The elbow housing is open at its upper rear, where the wrist motors go in. Design the cover.

Coordinates are (forward, up) in mm from the elbow's pivot axis.

- Housing's side outline: (241, 371), (−150, 338) with radius 40, (−236, 160) with radius 450, (−236, −65).
- It is 436 wide, with parallel sides and 14 mm edge radii. Its top and rear fall away by 1° from the middle toward each side. Above a line through (−76, 209) that rises forward at 20°, the sides lean in by 10°.
- The cover's edge lies in the plane through (−17, 345) whose normal leans 56.5° back from vertical. The casting's rim reaches 22 mm past that plane, into the cover.
- Foam tape between rim and cover, 2 mm thick when squeezed.

It comes off for service, keeps out splashes to IP54, and is painted to match. It carries no load but knocks. 200 a year, and no steel moulds.

A large, shallow shell at 200 a year suits vacuum forming: one simple tool, and ABS that takes knocks and paint. The opening is about 400 × 436 mm and the cover only about 105 mm deep, so the sheet isn't stretched far. The finished wall is 2.95 mm.

The cover continues the housing's outline, set out by the 2 mm of squeezed tape, so the elbow still reads as one body. Its top and rear keep the casting's 1° draft, but its sides don't stay parallel like the casting's. They lean in by 3° along the direction of pull, so that the cover releases from its tool. The edges have generous radii, about 19 mm outside, where a sharp corner would thin the sheet.

The shell is trimmed flat in the given plane and overlaps the casting's rim by 22 mm, which gives the tape its band. Four 5.5 mm holes, drilled in a jig, take M5 screws: two in the top and two in the rear, 130 mm to each side of the middle.

The part in build123d (millimetres):

```python
"""Elbow cover. Its origin is the brief's point (-17, 345), at mid-width; z runs along the pull, square to the plane of the cover's edge, and x across the elbow."""

import math
from collections import namedtuple
from build123d import *

DROOP = 20
UP = (0, 0, 1)
FAR = (0, 1, 0)
PITCH = {3: 0.5, 4: 0.7, 5: 0.8, 6: 1, 8: 1.25, 10: 1.5, 12: 1.75, 16: 1.5, 20: 2.5}
CLEARANCE = {3: 3.4, 4: 4.5, 5: 5.5, 6: 6.6, 8: 9, 10: 11, 12: 13.5, 16: 16.5, 20: 22}
TAP_DRILL = {3: 2.5, 4: 3.3, 5: 4.2, 6: 5, 8: 6.8, 10: 8.5, 12: 10.2, 16: 14.5, 20: 17.5}
POINT = 0.3  # length of a drill's point, in diameters
STOCK = 3  # machining stock on castings
Hole = namedtuple("Hole", "place kind d depth")  # it goes from its place toward -z
Seat = namedtuple("Seat", "place d depth clear over lead boss", defaults=[0, 0, STOCK + 1, 0, False])  # a round face or bore; clear: the diameter that is open already, or the boss that stays
Flat = namedtuple("Flat", "place length width")  # a milled pad
Slot = namedtuple("Slot", "place length width depth over", defaults=[0.5])  # round-ended; its floor lies on the place


def drilled(places, d, depth):
    return [Hole(p, "drill", d, depth) for p in places]


def cleared(places, size, depth):
    return drilled(places, CLEARANCE[size], depth)


def pilot_of(hole):
    """Diameter and full depth of the drill that goes first."""
    if hole.kind == "tap":
        return TAP_DRILL[hole.d], hole.depth + 2.5 * PITCH[hole.d]
    return (hole.d - (0.1 if hole.d < 13 else 0.5), hole.depth + 1) if hole.kind == "ream" else (hole.d, hole.depth)


def section(points):
    with BuildSketch(Plane.XZ) as half:
        Polygon(*points, align=None)
    return half.sketch


def spun(place, points):
    """The solid of (radius, z) points about the z axis of a place."""
    return place * Solid.revolve(section(points).face(), 360, Axis.Z)


def block(x0, x1, y0, y1, z0, z1):
    return Solid.make_box(x1 - x0, y1 - y0, z1 - z0, Plane((x0, y0, z0)))


def cutter(feature):
    if isinstance(feature, Flat):
        return feature.place * block(-feature.length / 2, feature.length / 2, -feature.width / 2, feature.width / 2, 0, STOCK + 1)
    if isinstance(feature, Slot):
        with BuildSketch() as floor:
            SlotOverall(feature.length, feature.width)
        return feature.place * Solid.extrude(floor.face(), (0, 0, feature.depth + feature.over))
    r = feature.d / 2
    if isinstance(feature, Seat):
        inner, lead, depth = feature.clear / 2 * feature.boss, feature.lead, feature.depth
        if feature.boss:
            return spun(feature.place, [(inner, -depth), (r, -depth), (r, feature.over), (inner - lead, feature.over), (inner - lead, 0), (inner, -lead)])
        wall = [(r, -lead), (r + lead, 0), (r + lead, feature.over)] if lead else [(r, feature.over)]
        return spun(feature.place, [(0, -depth), (r, -depth), *wall, (0, feature.over)])
    d, depth = pilot_of(feature)
    d = feature.d if feature.kind == "ream" and feature.d < 13 else d
    shoulder = depth if feature.kind == "ream" else feature.depth
    step = [(d / 2, -shoulder)] * (shoulder < depth) + [(r, -shoulder)] if d < feature.d else []
    return spun(feature.place, [(0, -depth - POINT * d * (feature.kind != "sink")), (d / 2, -depth), *step, (r, 0.5), (0, 0.5)])


def cut(features):
    """Takes seats, pads, slots and holes out of the part that is being built."""
    for solid in (cutter(f) for f in features if not isinstance(f, Hole)):
        add(solid, mode=Mode.SUBTRACT)
    for kind in ("sink", "drill", "tap", "ream"):
        if solids := [cutter(f) for f in features if isinstance(f, Hole) and f.kind == kind]:
            add(solids, mode=Mode.SUBTRACT)


def rounded_outline(points, plane=Plane.XZ, grow=0):
    """A sketch through (x, y, corner radius) points."""
    with BuildSketch(plane) as outline:
        Polygon(*[p[:2] for p in points], align=None)
        for x, y, radius in points:
            if radius:
                fillet(outline.vertices().sort_by_distance((x, y, 0))[0], radius)
        if grow:
            offset(amount=grow)
    return outline.sketch


def crowned(points, near, far, drafts, edge=0, grow=0, blend=0):
    """A side outline drawn out to y = -near and y = far, with draft both ways from y = 0 and chamfered side edges, whose far ones may be blended."""
    outline = rounded_outline(points, grow=grow).face()
    outline = outline if outline.normal_at().Y > 0 else -outline
    with BuildPart() as body:
        extrude(-outline, near, taper=drafts[0])
        extrude(outline, far, taper=drafts[1])
        if edge:
            sides = body.faces().filter_by(Plane.XZ).sort_by(Axis.Y)
            chamfer(sides[0].edges() + sides[-1].edges(), edge + 0.6 * grow)
        if blend:
            fillet([e for e in body.edges() if e.bounding_box().size.Y < 0.1 and e.center().Y > far / 2], blend + grow)
    return body.part


def on_crown(a, b, run, y, draft, lift=0):
    """The place on a crowned body's face, so far along its outline from corner a toward corner b, anticlockwise."""
    along = (Vector(b[0], 0, b[1]) - Vector(a[0], 0, a[1])).normalized()
    out, slope = Vector(along.Z, 0, -along.X), math.tan(math.radians(draft))
    normal = (out + Vector(0, math.copysign(slope, y), 0)).normalized()
    return Location(Plane(Vector(a[0], y, a[1]) + along * run - out * abs(y) * slope + normal * lift, x_dir=along, z_dir=normal))


FOAM_SQUEEZED = 2
ELBOW_HALF = 218
ELBOW = [(241, -51, 110), (241, 371, 28), (-150, 338, 40), (-236, 160, 450), (-236, -65, 170), (-98, -217, 160), (107, -200, 300)]
ELBOW_DRAFT = 1
ELBOW_EDGE = 14
CREASE = 222
FACET = 10
CAP_AT = Location(Plane((-17, 0, 345), x_dir=FAR, z_dir=Vector(UP).rotate(Axis.Y, -56.5)))  # the rim of the rear cover
CAP_WALL = 2.95
CAP_DRAFT = 3


def facet(side, half):
    up = Vector(UP).rotate(Axis.Y, -DROOP)
    return Plane(up * CREASE + (0, side * half, 0), z_dir=Vector(0, side, 0) + up * math.tan(math.radians(FACET)))


def side_edges(part, creases=False):
    """The edges round both sides of the elbow, or the creases across them."""
    edges = [edge for face in part.faces() if abs(face.normal_at().Y) > 0.9 for edge in face.edges()]
    return [edge for edge in edges if edges.count(edge) == 1 + creases]


def cap_screws(lift):
    return [on_crown(ELBOW[i], ELBOW[i + 1], run, y, ELBOW_DRAFT, lift) for i, run in ((1, 267), (3, 124)) for y in (130, -130)]


def cap_form(grow):
    """The elbow's outline between two sides that lean in along the pull."""
    with BuildPart() as form:
        add(crowned(ELBOW, ELBOW_HALF + 30, ELBOW_HALF + 30, (ELBOW_DRAFT, ELBOW_DRAFT), grow=grow))
        split(bisect_by=Plane(CAP_AT).offset(-30))
        for side in (1, -1):
            out = Vector(side * math.cos(math.radians(CAP_DRAFT)), 0, math.sin(math.radians(CAP_DRAFT)))
            split(bisect_by=Plane(CAP_AT * Location(Plane((side * (ELBOW_HALF + 0.6 + grow), 0, 0), z_dir=out))), keep=Keep.BOTTOM)
            split(bisect_by=facet(side, ELBOW_HALF + grow), keep=Keep.BOTTOM)
        fillet([edge for edge in side_edges(form.part) if Plane(CAP_AT).to_local_coords(edge.center()).Z > -29], ELBOW_EDGE + grow)
    return CAP_AT.inverse() * form.part


CAP_HOLES = cleared([CAP_AT.inverse() * p for p in cap_screws(FOAM_SQUEEZED + CAP_WALL)], 5, CAP_WALL + 1)

with BuildPart() as cover:
    add(cap_form(FOAM_SQUEEZED + CAP_WALL))
    split(bisect_by=Plane.XY)
    add(cap_form(FOAM_SQUEEZED), mode=Mode.SUBTRACT)
    cut(CAP_HOLES)

result = cover.part
```
